- Purpose: holds the end of a 2 mm sheet cover on a robot track to the bed's end plate. 800 are needed a year.
- Datum: the corner between the end plate's inner face (y = 0) and the cover's underside (z = 0); x = 0 midway between the screws.
- Cover: two M5 screws from above at x = ±14, y = 25. They must be removable from outside, with no access from below.
- End plate: two M5 threads at x = ±14, z = -14.
- A buffer of 52 diameter stands on the end plate at x = -53, z = -45.
- In a crash the carriage comes within y = 20, with its top at z = -31.
- Load: a hand on the cover, 250 N downward at the screws.
- Indoors, dusty.

Two faces at right angles need joining, with threads in the one that can't be reached from below. A 48 mm length of 40 x 25 x 5 steel angle does this with two saw cuts and four holes, and no bend to set up.

The long leg lies under the cover, and puts 15 mm of metal beyond the screws at y = 25. Its 5 mm hold six turns of M5, enough to do without nuts. The short leg hangs down the end plate with two clearance holes of 5.5. It ends at z = -25, 6 mm above the level of the carriage's top.

The length leaves 10 mm from each screw to the end, and about 9 mm to the buffer.

With 250 N at 20 mm from the upright leg, the long leg sees 5,000 / (48 x 5²/6) = 25 MPa. The piece is tumbled to take off the burrs, then powder-coated with plugs in its two M5 threads, which the coat would clog.

CAD program (CadQuery, mm):

```python
"""Cover angle. Carries a cover at the end plate.
Drawn upside down: here z runs downward from the cover's underside."""

import cadquery as cq

BED_TOP = 370
COVER_T = 2
TOP_SCREW_X = (399, 427)
TOP_SCREW_EDGE = 25
ANGLE_W, ANGLE_H, ANGLE_T, ANGLE_L, ANGLE_SCREW_Z = 40, 25, 5, 48, 354
ANGLE_X, COVER_UNDER = sum(TOP_SCREW_X) / 2, BED_TOP - COVER_T
CLEAR = {4: 4.5, 5: 5.5, 6: 6.6, 8: 9, 10: 11, 12: 13.5, 16: 18}

angle = (
    cq.Workplane("YZ")
    .polyline([
        (0, 0), (ANGLE_W, 0), (ANGLE_W, ANGLE_T),
        (ANGLE_T, ANGLE_T), (ANGLE_T, ANGLE_H), (0, ANGLE_H),
    ])
    .close()
    .extrude(ANGLE_L / 2, both=True)
    # tapped holes for the cover's screws
    .copyWorkplane(cq.Workplane("XY"))
    .pushPoints([(x - ANGLE_X, TOP_SCREW_EDGE) for x in TOP_SCREW_X])
    .circle(5 / 2)
    .cutBlind(ANGLE_T)
    # clearance holes toward the end plate
    .copyWorkplane(cq.Workplane("XZ"))
    .pushPoints([(x - ANGLE_X, COVER_UNDER - ANGLE_SCREW_Z) for x in TOP_SCREW_X])
    .circle(CLEAR[5] / 2)
    .cutBlind(-ANGLE_T)
)

result = angle
```
